This is the black face of a toy robot's head, with two glowing oval eyes, each split into an upper and a lower arc. 100,000 a year.

Take the middle of the head's window, on the outer face, as datum. The window is 34.3 x 31.7 mm with 5.15 mm corners, in a 1.5 mm wall. Inside the head, two upright webs at x = ±17.2 stand with their front edges 3.05 mm behind the outer face, ready to back the part. They end 11.7 mm above the datum, where they are 0.9 mm thick, and thicken downward by 0.6° a side.

Behind the face comes a diffuser plate, 30.4 x 16 x 1.2 mm, centred 1.4 mm up; its arcs will follow your openings, and its edge carries a small gate scar. Then comes the LED board, 32 x 28.4 mm, also centred 1.4 up, its front 8 mm behind the datum face. It has two 2.5 mm holes, 11 mm above and below its centre, for 2.2 mm thread-forming screws. No light may leak round the eyes.

The face has to sit flush in the window, carry the eye board and keep the light in. I mould it in black ABS.

The visible plate is 34 x 31.4 mm and 1.8 thick, with 0.15 mm of play all round. Behind it a 35.8 x 33.6 flange overlaps the window's edge from inside. The flange is 1.4 mm thick in the 1.55 mm between wall and webs, so closing the head traps the face without a screw. The mould parts at this flange, where neither the parting line nor the gate shows.

Each eye is a ring of 13.2 x 14.2 mm with a 2.6 mm line, cut by a 1.8 mm bridge that also holds the ring's middle.

A baffle of 30.7 x 17.2 mm inside runs back to the board at 8 mm and closes off the light. It is 0.6 mm clear above and below the diffuser, for the gate scar. Two bosses take the board's screws.

Outside, the baffle is 32.7 mm wide, because it stands between the webs, which are only 33.12 mm apart at its lower corners. Side walls of 1.2 mm, like those above and below, would make it 33.1 mm. That leaves under 0.03 mm a side, against the plate's 0.15 mm of play, so the webs could rub on it and push the face off centre. At 32.7 mm the side walls are 1 mm thick at the root, with 0.2 mm clear on each side.

The model, in CadQuery:

```python
"""Face mask. The black mask; behind it a flange, the light baffle and two bosses.

Drawn lying face up: the origin is the middle of the outer face, y is the head's up and z points out of the face.
"""

import math
import cadquery as cq


def tan(angle):
    return math.tan(math.radians(angle))


WALL = 1.5
CORE_DRAFT = 0.6
GATE_POCKET = 0.6
PILOT_D = 1.75
BOSS_D = 4.6
FACE_W = 34
FACE_H = 31.4
FACE_R = 5
FACE_T = 1.8
FLANGE_W = 35.8
FLANGE_H = 33.6
FLANGE_BACK = 2.9
EYE_X, EYE_UP, EYE_W, EYE_H, EYE_R, EYE_LINE, EYE_SPLIT = 8.4, 1.4, 13.2, 14.2, 5.2, 2.6, 1.8
LENS_W = 30.4
LENS_H = 16
BAFFLE_DEPTH = 8
BAFFLE_H = LENS_H + 2 * GATE_POCKET  # inside; it clears the gate's scar on the lens's edge
EYE_SCREW_Y = 11


def pad(width, length, radius):
    """A rounded rectangle about the origin."""
    return cq.Sketch().rect(width, length).vertices().fillet(radius).reset()


def plate(width, length, radius, z, depth):
    """A rounded plate from z down."""
    return cq.Workplane("XY", origin=(0, 0, z)).placeSketch(pad(width, length, radius)).extrude(-depth)


def drafted(width, length, radius, growth):
    """A rounded block behind the face, about the eyes' middle; each side moves out by growth toward the back."""
    depth = BAFFLE_DEPTH - FACE_T
    back = pad(width + 2 * growth, length + 2 * growth, radius + growth)
    return (
        cq.Workplane("XY", origin=(0, EYE_UP, -FACE_T))
        .placeSketch(pad(width, length, radius), back.moved(cq.Location(cq.Vector(0, 0, -depth))))
        .loft(ruled=True)
    )


def posts(places, d, root, tip, draft=CORE_DRAFT):
    """Round bosses along z: d across at the tip, wider toward the root by their draft."""
    length = abs(tip - root)
    post = cq.Solid.makeCone(
        d / 2 + length * tan(draft), d / 2, length, cq.Vector(0, 0, 0), cq.Vector(0, 0, tip - root)
    )
    return (
        cq.Workplane("XY", origin=(0, 0, root))
        .pushPoints(places)
        .eachpoint(lambda loc: post.moved(loc), useLocalCoordinates=True)
    )


def lead_in(places, d, mouth, way, size=0.3):
    """The chamfer at the mouth of a hole that runs up (way 1) or down (-1)."""
    return posts(places, d - 0.1, mouth, mouth + way * (size + 0.05), 45)


def pilots(places, mouth, floor, d=PILOT_D):
    return posts(places, d - 2 * abs(floor - mouth) * tan(CORE_DRAFT), mouth, floor)


EYE_SCREWS = [(0, EYE_UP + way * EYE_SCREW_Y) for way in (-1, 1)]


def eye_ring():
    """A ring, split into an upper and a lower arc."""
    return (
        plate(EYE_W, EYE_H, EYE_R, 0, FACE_T)
        .cut(plate(EYE_W - 2 * EYE_LINE, EYE_H - 2 * EYE_LINE, EYE_R - EYE_LINE, 0, FACE_T))
        .cut(cq.Workplane("XY").rect(EYE_W + 1, EYE_SPLIT).extrude(-FACE_T))
    )


baffle_growth = (BAFFLE_DEPTH - FACE_T) * tan(CORE_DRAFT)

face = (
    plate(FLANGE_W, FLANGE_H, FACE_R - 2, -WALL, FLANGE_BACK - WALL)
    .cut(plate(FACE_W - 2.4, FACE_H - 2.4, FACE_R - 1.2, -WALL, FLANGE_BACK - WALL))
    .union(plate(FACE_W, FACE_H, FACE_R, 0, FACE_T))
    .union(drafted(LENS_W + 2.3, BAFFLE_H + 2.4, 2.2, -baffle_growth))  # thinner at the sides, to clear the head's webs
    .union(posts(EYE_SCREWS, BOSS_D, -FACE_T, -BAFFLE_DEPTH))
    .cut(drafted(LENS_W + 0.3, BAFFLE_H, 1.1, baffle_growth))
    .cut(pilots(EYE_SCREWS, -BAFFLE_DEPTH, -FACE_T))
    .cut(lead_in(EYE_SCREWS, PILOT_D, -BAFFLE_DEPTH, 1))
)
for x in (-EYE_X, EYE_X):
    face = face.cut(eye_ring().translate((x, EYE_UP, 0)))

result = face
```
